Needed: 50 a year of the body that holds an air cylinder in line with a vacuum shutter. All distances run outward from the port's sealing face.

- At the port end: a flange whose back is at 17.5 mm, with a threaded boss M32x1.5 ending at 27.5 mm.
- Inside: a bellows and a moving head, both 22 mm across. The head's outer end is at 93.5 mm when shut and travels 50 mm outward.
- At the far end: a cylinder with a nose thread M22x1.5, 10 mm long. With its rod fully out, the rod's shoulder lies 61.5 mm ahead of the cylinder's mounting face and must meet the head.
- The rod has 6 mm long flats, 10 mm across, next to its shoulder. A spanner must reach them after assembly.

The cylinder pushes and pulls with up to 400 N. The body stands in air and sees 150 °C bakes. The flange's bolt heads leave a space 77 mm across.

The rod fixes the length: 93.5 + 61.5 = 155 mm from the sealing face to the cylinder. One turned tube with a thread at each end keeps cylinder and shaft in line and needs no bolts. Aluminium 6061-T6 is light on the end of a port and quick to machine. It is painted.

The outside is 40 mm and the bore 30.5 mm, the core size of the M32 thread, so a single drilling serves both. That leaves 4 mm around the bellows and head. The bore ends at 145 mm, and the head stops at 143.5 mm when open. The last 10 mm carry the M22 thread.

A slot, 6 mm wide from 93.5 to 99.5 mm, sits over the rod's flats in the shut position. It is milled in from one side and leaves 320 mm² of wall. Under 400 N, pull and bending together give about 4 MPa there, so the slot costs no useful strength.

The model, in CadQuery:

```python
"""Shutter housing."""

import cadquery as cq

CF63_THICK = 17.5
EDGE = 0.8  # chamfer of turned rims
SHUTTER_BOSS = 27.5
SHUTTER_BELLOWS = 40
SHUTTER_HEAD = 26
SHUTTER_HOUSING = 155
CYLINDER_NOSE = 10
SPANNER_SLOT = 6
SPANNER_FLOOR = 6


def core(d, pitch):
    """The drill for a tapped hole."""
    steps = 10 if d <= 13 else 4
    return round(steps * (d - pitch)) / steps


HEAD_Z = SHUTTER_BOSS + SHUTTER_BELLOWS
HOUSING_FLOOR = SHUTTER_HOUSING - CYLINDER_NOSE
SPANNER_Z = HEAD_Z + SHUTTER_HEAD


def make_shutter_housing():
    slot = (
        cq.Workplane("XY")
        .box(20 - SPANNER_FLOOR, 40, SPANNER_SLOT, centered=(False, True, False))
        .translate((SPANNER_FLOOR, 0, SPANNER_Z))
    )
    return (
        cq.Workplane("XY", origin=(0, 0, CF63_THICK))
        .circle(40 / 2)
        .extrude(SHUTTER_HOUSING - CF63_THICK)
        .edges("%CIRCLE")
        .chamfer(EDGE)
        .faces("<Z")
        .workplane()
        .hole(22)
        .faces("<Z")
        .workplane()
        .hole(core(32, 1.5), HOUSING_FLOOR - CF63_THICK)
        .faces("<Z")
        .workplane()
        .hole(32, SHUTTER_BOSS + 2 - CF63_THICK)
        .cut(slot)
    )


result = make_shutter_housing()
```
